Design the lug by which a 450 N gas spring pushes a forklift's steel hood open. The spring's upper eye has a 10 mm bore, is 8 mm wide and lies from 436 to 444 mm off the truck's middle; its axis is 35 mm below the hood's flat underside. The eye turns on a shoulder screw with an M8 thread, put in from outside. With the hood shut the spring is compressed and pushes up and forward with 580 N at 69° to the hood; when it is fully open, with 450 N at 48°. The battery reaches 415 mm to each side of the middle; its top lies 68 mm below the closed hood and must stay clear. Each truck has two, so 400 are made a year.

The thread sets the thickness. In 10 mm of S355 an M8 has eight turns, so no nut is needed on its inner side. The ear is laser-cut, drilled and tapped, then welded to the hood and coated with it. It stands just inboard of the spring's eye, with 1 mm between them.

It hangs 46 mm below the hood, just outside the battery's edge, and ends 22 mm above the level of its top. The spring always pushes forward as well as up, so the front edge slopes out to 30 mm ahead of the pin at the hood, while the rear edge stays 14 mm behind it. That gives a 44 mm weld. At 48° the push along the hood is 300 N, and at 35 mm it makes 10.5 N·m, about 3 MPa in the root; the eye's 10 mm offset to the side adds at most 8, with the hood shut. The shape is the same for both sides.

CAD program (build123d, mm):

```python
"""Strut ear. X points forward from the truck's front axle and Z up from the floor, so the hood's underside is at Z = 825; Y starts at a face of the ear, not at the truck's middle."""

import math
from build123d import *

Z = Vector(0, 0, 1)
HERE = Location()
CUT = Mode.SUBTRACT


def sin(degrees):
    return math.sin(math.radians(degrees))


def tan(degrees):
    return math.tan(math.radians(degrees))


def spot(axis, u, v, w=0):
    """A point of a sketch that lies square to that axis: (u, v) is (y, z), (x, z) or (x, y)."""
    return Vector(*{"x": (w, u, v), "y": (u, w, v), "z": (u, v, w)}[axis])


def trace(points, axis="z", at=0, closed=True):
    """A wire through corners (u, v), or (u, v, radius) where they are round."""
    corners, runs = [spot(axis, *p[:2], at) for p in points], []
    for k, (p, corner) in enumerate(zip(points, corners)):
        if len(p) > 2 and p[2]:
            a, b = (corners[k - 1] - corner).normalized(), (corners[(k + 1) % len(points)] - corner).normalized()
            half = a.get_angle(b) / 2
            runs.append([corner + a * p[2] / tan(half), corner + (a + b).normalized() * (p[2] / sin(half) - p[2]), corner + b * p[2] / tan(half)])
        else:
            runs.append([corner])
    edges = []
    for run, following in zip(runs, runs[1:] + runs[:1] * closed):
        edges += [Edge.make_three_point_arc(*run)] if len(run) > 1 else []
        edges += [Edge.make_line(run[-1], following[0])] if (run[-1] - following[0]).length > 1e-6 else []
    return Wire(edges)


def prism(points, axis, a, b, mode=Mode.ADD, at=HERE):
    """Extrudes an outline along an axis, from a to b."""
    extrude(at * Face(trace(points, axis, a)), amount=b - a, dir=way(at, spot(axis, 0, 0, 1)), mode=mode)


def rounds(d, centres, axis, a, b, mode=Mode.ADD, at=HERE):
    """Cylinders along an axis, from a to b."""
    add([at * Solid.make_cylinder(d / 2, b - a, Plane(spot(axis, *c, a), z_dir=spot(axis, 0, 0, 1))) for c in centres], mode=mode)


def bores(d, centres, axis, a, b, at=HERE):
    rounds(d, centres, axis, a, b, CUT, at)


def way(place, direction=Z):
    return (place * Pos(direction)).position - place.position


HOOD_Z = 825
EAR_T = 10
STRUT_HEAD = (-1030, 790)
pin = STRUT_HEAD
behind = 14

x, z = pin
with BuildPart() as ear:
    prism([(x - behind, HOOD_Z), (x - behind, z - 11, 7), (x + 12, z - 11, 10), (x + 30, HOOD_Z)], "y", 0, EAR_T)
    bores(8, [pin], "y", 0, EAR_T)

result = ear.part
```
